A therapy glove opens flat at the wrist so that a limp hand can be laid in. This part keeps the wrist closed: it sits on the outside of one end of the wrist panel, and the panel's other end, lined with loop pile, laps over it. The panel's end edge is 44 mm long. Measured along it from the cuff corner, a 9 mm binding takes up the start, and a 10 mm corner radius the far end. The closure must hold a sideways pull of 20 N, yet peel open by hand at each session, through sweat and wiping. The yearly need is 20,000.

Holding in shear and opening by peeling is what hook tape does, so this is a plain piece of 1 mm hook tape, die-cut and sewn on. It measures 15.6 x 25.5 mm, with its long side parallel to the panel's end edge. That gives 393 mm², so 20 N is a shear of 0.05 N/mm².

It starts 11.5 mm from the cuff corner, which keeps it clear of the binding; two thicknesses there would make a ridge under the flap. It ends 37 mm along, where the panel's far corner is already rounding off, and its outer side lies 2 mm inside the end edge, so the seam has cloth under it all round. The four corners are rounded by 2 mm, because a sharp corner is where a sewn patch starts to lift.

The model, in build123d:

```python
"""Flap patch, as it lies on the worn glove. The panel's cuff corner is at (26.8, 8.2, -28.8), and the end edge runs from there toward -x.
The blank's corners are in the tape's own flat pattern. It lies further out than the panel's and is longer round the hand, so the two can't be measured against each other."""

import math
from collections import namedtuple
from functools import cache
from build123d import *

PITCH = 23  # from clip to clip
STUD_L = 14
STUD_W = 5
PRONG_T = 2.2
LONG, SHORT = 7, 5  # fold groups of the two lengths of bellows
Digit = namedtuple("Digit", "x y heading groups still curl")
DIGITS = {
    "thumb": Digit(-25, -60.5, -25, SHORT, 2, 111),
    "index": Digit(-43, -19, -7, LONG, 2, 200),
    "middle": Digit(-49, -0.7, 2, LONG, 2, 200),
    "ring": Digit(-35, 17, 10, LONG, 2, 200),
    "little": Digit(-45, 35.5, 21.5, SHORT, 1, 200),
}
CLOTH = 2
TAPE = 1
FINGER_W, KNUCKLE_W, THUMB_W, TIP_OVER = 28, 25, 35, 8
POCKET_DEPTH = {FINGER_W: 23, THUMB_W: 26}
JOINT_X = 6  # the one orange cloth is drawn in shares, one a link, that end so far past each stud
HAND = ((0, 3, 23),
        ((-8, 3, 24.1, 24), (-38, 6.5, 32.4, 22), (-58, 9, 38.5, 14), (-132, 24, 43, 14), (-180, 10, 33, 20)),
        ((15, 8.5, 26.3, 12), (75, 23, 40, 14), (125, 19, 42, 16), (180, 10, 36, 22)))  # palm side
STRAP = ((0, 11, 36.4), ((-40, 21, 49.5, 30), (-108.5, 22.9, 49.9, 13), (-132, 24, 46, 17)), ((58, 5, 43.5, 12), (125, 19, 44, 14)))  # it holds the tubes down
PALM = ((180, 10, 35), ((125, 19, 45, 24), (75, 23, 43, 19)), ((-132, 24, 45, 22),))
FINGER = ((0, 0, 0), ((-25, 0, 4.5, 12),), ((25, 0, 4.5, 12),))
KNUCKLE = ((0, 0, 0), ((-25, 3, 5.7, 12),), ((25, 3, 5.7, 12),))
THUMB = ((0, 0, 0), ((-25, 0, 6, 16),), ((25, 0, 6, 16),))
Fold = namedtuple("Fold", "before at across width angle radius")


def facet(row, lift):
    """The plane of one row of a form."""
    turn, flare = math.radians(row[0]), math.radians(row[1])
    normal = Vector(math.sin(flare), math.cos(flare) * math.sin(turn), math.cos(flare) * math.cos(turn))
    return Plane(normal * (row[2] + lift), x_dir=Vector(1, 0, 0) - normal * normal.X, z_dir=normal)


def rolled(fold, run):
    """Where the flat pattern lies after that much of it has gone round the fold."""
    centre, hinge = fold.at - Vector(0, 0, fold.radius), Vector(0, 0, 1).cross(fold.across)
    return fold.before * Location(centre, hinge, fold.angle * run / fold.width) * Location(-centre - fold.across * run)


@cache
def folds(form, thick=CLOTH, lift=0):
    """The place of the form's middle facet, and the folds on each side of it, in the flat pattern."""
    sides = []
    for rows in form[1:]:
        place, side = facet(form[0], lift).location, []
        for row in rows:
            ahead = Plane(place.inverse() * facet(row, lift).location)
            angle, radius = math.acos(ahead.z_dir.Z), row[3] + lift
            across = Vector(ahead.z_dir.X, ahead.z_dir.Y).normalized()
            start = ahead.origin.dot(ahead.z_dir) / math.sin(angle) - radius * math.tan(angle / 2)
            side.append(Fold(place, across * start, across, angle * (radius - thick / 2), math.degrees(angle), radius))
            place = rolled(side[-1], side[-1].width)
        sides.append(side)
    return facet(form[0], lift).location, sides


def on_cloth(form, x, y, thick=CLOTH, lift=0):
    """Where a point of the flat pattern lies on the outside of the worn cloth, with z standing out."""
    place, sides = folds(form, thick, lift)
    for side in sides:
        for fold in side:
            run = (Vector(x, y) - fold.at).dot(fold.across)
            if run <= 0:
                break
            place = rolled(fold, min(run, fold.width))
    return place * Pos(x, y)


def blank(corners, studs=()):
    """A die-cut blank from its corners (x, y, radius), less two holes at each stud (x, y, angle)."""
    with BuildSketch() as cut:
        Polygon(*[corner[:2] for corner in corners], align=None)
        for x, y, radius in corners:
            if radius:
                fillet(cut.vertices().sort_by_distance((x, y, 0))[0], radius)
        for x, y, angle in studs:
            with Locations(Pos(x, y) * Rot(0, 0, angle)), GridLocations(0, STUD_L - PRONG_T, 1, 2):
                RectangleRounded(STUD_W + 0.4, PRONG_T + 1, 1, mode=Mode.SUBTRACT)
    return cut.faces().sort_by(SortBy.AREA)[-1]


def between(face, fold, start, end):
    """The part of a flat face that lies between two distances from the start of a fold."""
    band = Plane(fold.at, x_dir=fold.across, z_dir=(0, 0, 1)) * Pos((start + end) / 2, 0) * Face.make_rect(end - start, 1000)
    common = face.intersect(band)
    return Compound(common.faces() if common else [])


def worn(face, form, thick=CLOTH, lift=0):
    """The blank as it lies on its form: flats and rolled folds, cut square to the cloth along the blank's edges."""
    place, sides = folds(form, thick, lift)
    middle = spare = Face(face.outer_wire().offset_2d(0.4))
    parts = []
    for side in sides:
        rest = spare
        middle = between(middle, side[0], -500, 0)
        for fold, after in zip(side, [*side[1:], None]):
            frame = Plane(fold.at, x_dir=fold.across, z_dir=(0, 0, 1)).location
            if (zone := between(rest, fold, 0, fold.width)).faces():
                box = zone.moved(frame.inverse()).bounding_box()
                edge = Face.make_rect(box.size.Y, thick, Plane.YZ).moved(Pos(0, box.center().Y, -thick / 2))
                parts.append(Solid.revolve(edge, fold.angle, Axis((0, 0, -fold.radius), (0, 1, 0))).moved(fold.before * frame))
            if not (rest := between(rest, fold, fold.width, 500)).faces():
                break
            flat = between(rest, after, -500, 0) if after else rest
            parts += [Solid.extrude(f, (0, 0, -thick)).moved(rolled(fold, fold.width)) for f in flat.faces()]
    first, *others = [Solid.extrude(f, (0, 0, -thick)).moved(place) for f in middle.faces()] + parts
    cloth = first.fuse(*others, tol=1e-4).solid()
    for wire in face.wires():
        knife = []
        for edge in wire.edges():
            count = max(8, int(edge.length))
            steps = [k / count for k in range(count + 1)]
            spots = [on_cloth(form, (edge @ s).X, (edge @ s).Y, thick, lift) for s in steps]
            rails = [Edge.make_spline([(spot * Pos(0, 0, z)).position for spot in spots], parameters=steps) for z in (0.4, -thick - 0.4)]
            knife.append(Face.make_surface_from_curves(*rails))
        cloth = max(cloth.split(Shell(knife), keep=Keep.ALL), key=lambda solid: solid.volume)
    with BuildPart() as piece:
        add(cloth)
    return piece.part


def spot(name, along, across=0):
    """A point of the hand's flat pattern, measured from a digit's root holder; across runs toward the little finger."""
    digit = DIGITS[name]
    cos, sin = math.cos(math.radians(digit.heading)), math.sin(math.radians(digit.heading))
    return digit.x - along * cos + across * sin, digit.y + along * sin + across * cos


def knuckle(name, across, along=JOINT_X):
    """A point by the last stud on the hand, where a digit's cloth leaves it."""
    return spot(name, DIGITS[name].still * PITCH + along, across)


HAND_STUDS = [(*spot(name, k * PITCH), -digit.heading) for name, digit in DIGITS.items() for k in range(digit.still + 1)]
SEAM = [knuckle("thumb", -THUMB_W / 2 - 4, -6), knuckle("thumb", THUMB_W / 2, -6), (-74, -26), (-84, 0), (-69, 24), (-56, 40), (-48, 60)]  # between the orange and the black panel
WEB = [(*knuckle("index", -KNUCKLE_W / 2 - 2.8, 25), 0), (*knuckle("index", -KNUCKLE_W / 2 - 4.4, 18), 15), (-90, -44, 9), (-93, -66, 6),
       (*knuckle("thumb", THUMB_W / 2 + 4, 21), 3), (*knuckle("thumb", THUMB_W / 2, PITCH), 0)]  # the free edge between index and thumb
CUFF = [(76, 91), (54, 72), (37, 48), (27, 20), (26, -12), (34, -50), (49, -81), (63, -98)]  # the wrist opening
BINDING_W = 9
STRAP_W, SLEEVE_W, SLEEVE_END, STRAP_X = 36, 39, -15, -5
PATCH = [(-2, -53), (11, -47), (21, -75), (5, -78)]  # the box stitch


def curved(line):
    return [(x, y, 60 if 0 < k < len(line) - 1 else 0) for k, (x, y) in enumerate(line)]


def inside_cuff(by):
    return [(x - by * math.cos(y / 115), y + by * math.sin(y / 115)) for x, y in CUFF]


def back_blank():
    w = KNUCKLE_W / 2
    return blank([*[(x, y, 0) for x, y in SEAM], (*knuckle("little", w + 8, -3), 3), (*knuckle("little", w), 0), (*knuckle("little", -w), 0),
                  (*knuckle("ring", w - 1.5), 0), (*knuckle("ring", -w), 0), (*knuckle("ring", -w - 1.5), 0), (*knuckle("middle", w), 0), (*knuckle("middle", -w), 0),
                  (*knuckle("index", w + 0.5), 0), (*knuckle("index", -w), 0), (*knuckle("index", -w - 1.6, 25), 0), *WEB,
                  (*knuckle("thumb", THUMB_W / 2), 0), (*knuckle("thumb", -THUMB_W / 2), 0), (*knuckle("thumb", -THUMB_W / 2, 10), 0), (*knuckle("thumb", -THUMB_W / 2 - 4, 10), 3)], HAND_STUDS)


def wrist_blank():
    palm = [(32, -129, 10), (8, -112, 25), (-44, -128, 8)]  # the palm is open
    flap = [(-30, 100, 8), (14, 88, 20), (52, 124, 12)]
    return blank([*palm, *[(x, y, 0) for x, y in SEAM], *flap, *curved(CUFF)], HAND_STUDS)


def binding_blank():
    return blank([*curved(CUFF), *curved(inside_cuff(BINDING_W)[::-1])])


def strap_blank():
    front, rear = STRAP_X - STRAP_W / 2, STRAP_X + STRAP_W / 2
    tab = [(20, -98.5, 6), (34, -113.5, 6), (45, -103, 6), (30.5, -87.5, 4)]  # goes on under the wrist
    return blank([(front + 3, 55, 60), (front, -14, 100), (-3, -87, 25), *tab, (32, -76, 20), (rear, -10, 60), (rear - 6, 52, 30), (14, 80, 2), (-12, 88, 2)])


def sleeve_blank():
    front, rear = STRAP_X - SLEEVE_W / 2, STRAP_X + SLEEVE_W / 2
    return blank([(front + 3, 44, 2), (front, SLEEVE_END - 3, 2), (rear, SLEEVE_END + 3, 2), (rear - 5, 42, 2)])


def patch_blank():
    return blank([(*PATCH[0], 1.5), (*PATCH[1], 1.5), (28, -76, 15), (29, -88, 6), (43, -103, 5), (34, -111.5, 5), (20.5, -97, 6), (6, -87, 10)])  # runs on to the strap's end and grips the wrist panel


def flap_patch_blank():
    return blank([(44, -98, 2), (55, -109, 2), (37, -127, 2), (26, -116, 2)])  # closes the wrist


def palm_strap_blank():
    return blank([(-43, -87, 6), (-23, -81, 6), (-30, -50, 60), (-30, 44, 2), (-50, 53, 2), (-50, -56, 60)])  # drawn let out; pulled on round the hand, it draws the open palm together


def palm_patch_blank():
    return blank([(-42, -84, 2), (-26, -75, 2), (-30, -56, 2), (-47, -63, 2)])  # hook tape; it grips the wrist panel wherever the strap is pulled to


def length_blank(root, width, tip=False):
    """One link's share of the whole back, with both holes of its stud."""
    end, radius = (PITCH + TIP_OVER, width / 2 - 1) if tip else (PITCH + JOINT_X, 0)
    return blank([(JOINT_X, -root / 2, 0), (end, -width / 2, radius), (end, width / 2, radius), (JOINT_X, root / 2, 0)], [(PITCH, 0, 0)])


def pocket_rim(form, width):
    """Half the width of a pocket, and the height at which it is sewn under the edge of the back."""
    edge = (on_cloth(form, 0, width / 2) * Pos(0, 0, -CLOTH)).position
    return round(edge.Y, 1), round(edge.Z + 0.4, 1)


def pocket_form(form, width):
    half = pocket_rim(form, width)[0]
    return (90.5, 0, half), ((-90.5, 0, half, half),)


def pocket_blank(form, width):
    """A half round with two straight walls; the middle of the round is the origin."""
    fold, wall = folds(pocket_form(form, width))[1][0][0], POCKET_DEPTH[width] - pocket_rim(form, width)[0]
    with BuildSketch() as cut:
        with Locations((PITCH / 2, fold.width / 2)):
            Rectangle(PITCH, fold.width + 2 * wall)
        with Locations((8, fold.width / 2)):
            SlotOverall(14, 7, rotation=90, mode=Mode.SUBTRACT)  # window at the finger's crease
    return cut.face()


CUT = {
    "back_panel": (back_blank, HAND, CLOTH, 0),
    "wrist_panel": (wrist_blank, HAND, CLOTH, 0),
    "cuff_binding": (binding_blank, HAND, TAPE, TAPE),
    "wrist_strap": (strap_blank, STRAP, CLOTH, 0),
    "strap_sleeve": (sleeve_blank, STRAP, CLOTH, CLOTH),
    "hook_patch": (patch_blank, STRAP, TAPE, -CLOTH),
    "flap_patch": (flap_patch_blank, HAND, TAPE, TAPE),
    "palm_strap": (palm_strap_blank, PALM, CLOTH, 0),
    "palm_patch": (palm_patch_blank, PALM, TAPE, -CLOTH),
    "knuckle_back": (lambda: length_blank(KNUCKLE_W, FINGER_W), KNUCKLE, CLOTH, 0),
    "finger_back": (lambda: length_blank(FINGER_W, FINGER_W), FINGER, CLOTH, 0),
    "fingertip_back": (lambda: length_blank(FINGER_W, FINGER_W, True), FINGER, CLOTH, 0),
    "thumb_back": (lambda: length_blank(THUMB_W, THUMB_W), THUMB, CLOTH, 0),
    "thumb_tip_back": (lambda: length_blank(THUMB_W, THUMB_W, True), THUMB, CLOTH, 0),
    "finger_pocket": (lambda: pocket_blank(FINGER, FINGER_W), pocket_form(FINGER, FINGER_W), CLOTH, 0),
    "thumb_pocket": (lambda: pocket_blank(THUMB, THUMB_W), pocket_form(THUMB, THUMB_W), CLOTH, 0),
}
name = "flap_patch"

pattern, *lie = CUT[name]

result = worn(pattern(), *lie)
```
